A driverless truck charges through a plastic contact block on its nose, and this part carries that block and closes the service opening behind it. Measured from the block's centre, the truck's skirt has M6 nuts at (±138, ±36) mm round an opening of 240 × 84, the block is 226 × 98 and is held by two M5 screws at (±50, 0), and two live 48 V terminals with 20 mm collars pass through at (55, 21) and (−55, −21). It takes the light push of docking indoors, comes off for service, and is made 200 times a year.

The job is a flat, stiff lid with threads, so I cut it by laser from 5 mm S235. That thickness gives an M5 screw about six turns of thread, and no loose nuts are needed behind the block.

At 300 × 108 mm it overlaps the opening by 30 mm at each end and 12 mm above and below. Four 6.6 mm holes take the M6 screws, which are reached from the front beyond the ends of the block.

The terminals are live and the plate is metal, so their holes are 28 mm. That leaves 4 mm of air round each collar, and I don't rely on paint for insulation. Corners are rounded to 10 mm. The plate is tumbled to break its edges and powder coated.

CAD program (CadQuery, mm):

```python
"""Charge plate."""

import cadquery as cq


def corners_of(half_x, half_y, middle=(0, 0)):
    return [(middle[0] + a * half_x, middle[1] + b * half_y) for a in (1, -1) for b in (1, -1)]


SIDES = (1, -1)  # right, left
CLEAR = {3: 3.4, 4: 4.5, 5: 5.5, 6: 6.6, 8: 9, 10: 11, 12: 13.5}  # clearance holes
STRIP_PITCH = 42
STRIP_SCREWS = (-55, 0, 55)
BLOCK_SCREW = 50
TERMINAL_COLLAR = (20, 10)
CHARGE_PLATE, CHARGE_T, CHARGE_SCREWS = (300, 108), 5, corners_of(138, 36)
TERMINALS = [(s * STRIP_SCREWS[2], s * STRIP_PITCH / 2) for s in SIDES]

plate = (
    cq.Workplane("XY")
    .box(*CHARGE_PLATE, CHARGE_T, centered=(True, True, False))
    .edges("|Z")
    .fillet(10)
)
plate = (
    plate.cut(cq.Workplane("XY").pushPoints(CHARGE_SCREWS).circle(CLEAR[6] / 2).extrude(CHARGE_T))
    .cut(cq.Workplane("XY").pushPoints(TERMINALS).circle((TERMINAL_COLLAR[0] + 8) / 2).extrude(CHARGE_T))
    .cut(cq.Workplane("XY").pushPoints([(s * BLOCK_SCREW, 0) for s in SIDES]).circle(5 / 2).extrude(CHARGE_T))
)

result = plate
```
